Two small ball bearings carry a short shaft inside a robot's wrist. The part wanted here keeps their inner rings apart and passes the clamping force from one to the other.

- Shaft: 20.01 mm, running through both bearings.
- Bearings: 20 x 32 x 7. Their inner rings' faces run from 20 to about 23.8 mm across, and must stand 86 mm apart.
- Round it lies a sleeve with a 28 mm bore, which turns at another speed. The seals and outer rings must not be touched.
- One M6 end screw of class 12.9 clamps the stack, with about 15 kN.
- It turns with the shaft, at up to 2,160 rpm.
- Clean, with some grease. Each arm has one, so 300 a year.

The ring faces leave under 2 mm of width to press on, so the spacer is a thin tube. Drawn tube of 23.812 mm outside with a 1.8 mm wall just covers the inner ring's face and stays 2 mm clear of the sleeve all round. Its bore of 20.2 slides over the shaft with 0.1 mm a side, too little to put it noticeably out of balance at 2,160 rpm.

The wall has 124 mm² of steel, so 15 kN presses it with about 120 MPa. S355 carries that, and a harder steel would bring nothing.

The piece is sawn from tube and ground to 86 mm. Grinding matters more than the length itself: ends out of parallel would tilt the inner rings when the screw is tightened.

CAD program (CadQuery, mm):

```python
"""Mitre spacer."""

import cadquery as cq

MITRE_SPACER = (23.812, 1.8, -133, -47)


def spacer(across, wall, start, end):
    return (
        cq.Workplane("XY", origin=(0, 0, start))
        .circle(across / 2)
        .circle(across / 2 - wall)
        .extrude(end - start)
    )


result = spacer(*MITRE_SPACER)
```
